- Standing half of a pair of shears that cuts green grape stalks of 5 to 8 mm.
- Datum: the pivot axis; x points to the tip. The pivot screw is 8 mm.
- The moving blade slides on this one's top face. It closes from the -y side and stops past the line y = 0, by 1 mm at the tip and 1.8 mm at x = 21. It cuts from x = 21 to x = 51.
- Bracket below: flat, ends at x = -9, with M5 holes at x = -18, y = ±27.
- A small rubber-faced jaw hangs underneath on M3 screws at x = 26 and 34, y = 9.5.
- Blade torque 29 N m rated, so 800 N at mid edge and 565 N at the tip. The motor's peak gives 54 N m, so 1500 N and 1060 N.
- Sap, juice and rain. It must take regrinding.
- Two a year.

A cutting edge has to be hard, and the sliding face has to be flat. O1 comes as ground gauge plate, so I laser-cut the outline and the screw holes, drill and ream the pivot hole, harden the blade, temper it to about 58 HRC, grind it flat and then grind the edge. The pivot hole is only 0.03 mm wider than its screw, which is too close for a laser; it is honed to 8.03 mm after hardening. O1 rusts, so the blade is blackened and must be oiled. That is the price of a steel that is simple to harden.

It is 3.5 mm thick. The edge is ground at 30 degrees from below, which leaves the sharp corner in the top face, where the other blade passes. The bevel runs 6 mm in and stays 1.7 mm short of the jaw's screw holes.

The back curves from a broad root to a 3 mm tip, so that it slips between stalks. At the outer jaw screw, 17 mm from the tip, the motor's peak of 1060 N at the tip gives 18 N m on a section modulus of about 50 mm3, or 360 MPa. The weakest section is nearer the tip, where the bevel leaves only a triangle. At 2 mm from the tip it is 4.7 mm deep and 2.7 mm thick at the back, with a modulus of 2.4 mm3. There 2.1 N m makes about 880 MPa, though the beam formula is rough so near the load. O1 at 58 HRC yields above 1500 MPa, so the blade holds, but the tip is what a jam would chip first.

A broad tail runs back to the M5 holes, 54 mm apart, to resist twisting.

The part in CadQuery (millimetres):

```python
"""Fixed blade. The pivot axis stands at x = 113, y = 0; z = 0 is the underside, and the moving blade slides on z = 3.5."""

import math
import cadquery as cq

CLEAR = {3: 3.4, 4: 4.5, 5: 5.5, 6: 6.6, 8: 9, 10: 11}

SHEAR_MOTOR_X = 44
MODULE = 1.5
PINION = 20
SECTOR = 72
SHEAR_PIVOT = SHEAR_MOTOR_X + MODULE * (PINION + SECTOR) / 2
PIVOT_D = 8
BLADE_TIP = 164
BLADE_T = 3.5
BLADE_W = 13
BLADE_HUB, HEEL, BLADE_SCREWS = 15, 21, [(95, -27), (95, 27)]  # HEEL is the radius of the moving blade's heel, which rides on this blade and keeps the stalk outside it
BLADE_BEVEL = 30
GRIP_L = 22
GRIP_X, BLADE_POINT = SHEAR_PIVOT + HEEL - 2 + GRIP_L / 2, 3
JAW_SCREWS = [(GRIP_X - 4, 9.5), (GRIP_X + 4, 9.5)]

# The flanks touch the corner rounds and the hub at this angle from x
CORNER_R = 6
dx, dy = SHEAR_PIVOT - 98, 29
flank = math.acos((CORNER_R - BLADE_HUB) / math.hypot(dx, dy)) - math.atan2(dy, dx)
c, s = math.cos(flank), math.sin(flank)

body = (
    cq.Workplane("XY")
    .moveTo(92, -29 - CORNER_R)
    .lineTo(98, -29 - CORNER_R)
    .tangentArcPoint((98 + CORNER_R * c, -29 - CORNER_R * s), relative=False)
    .lineTo(SHEAR_PIVOT + BLADE_HUB * c, -BLADE_HUB * s)
    .threePointArc((SHEAR_PIVOT + BLADE_HUB, 0), (SHEAR_PIVOT + BLADE_HUB * c, BLADE_HUB * s))
    .lineTo(98 + CORNER_R * c, 29 + CORNER_R * s)
    .tangentArcPoint((98, 29 + CORNER_R), relative=False)
    .lineTo(92, 29 + CORNER_R)
    .tangentArcPoint((92 - CORNER_R, 29), relative=False)
    .lineTo(92 - CORNER_R, -29)
    .tangentArcPoint((92, -29 - CORNER_R), relative=False)
    .close()
    .extrude(BLADE_T)
)

# The blade's edge and tip, closed by a back that curves past the end of its jaw
jaw = (
    cq.Workplane("XY")
    .moveTo(102, 20)
    .lineTo(SHEAR_PIVOT, 0)
    .lineTo(BLADE_TIP, 0)
    .lineTo(BLADE_TIP, BLADE_POINT)
    .threePointArc((GRIP_X + 5, BLADE_W + 0.5), (102, 20))
    .close()
    .extrude(BLADE_T)
)

# The ground edge; it rises from the face that rubs on the other blade
bevel = (
    cq.Workplane("YZ", origin=(SHEAR_PIVOT + BLADE_HUB + 1, 0, 0))
    .polyline([(0, BLADE_T), (BLADE_T / math.tan(math.radians(BLADE_BEVEL)), 0), (0, 0)])
    .close()
    .extrude(BLADE_TIP + 5 - (SHEAR_PIVOT + BLADE_HUB + 1))
)

blade = (
    body.union(jaw)
    .faces(">Z")
    .workplane(origin=(0, 0, 0))
    .pushPoints(BLADE_SCREWS)
    .hole(CLEAR[5])
    .pushPoints([(SHEAR_PIVOT, 0)])
    .hole(PIVOT_D + 0.03)
    .pushPoints(JAW_SCREWS)
    .hole(CLEAR[3])
    .cut(bevel)
)

result = blade
```
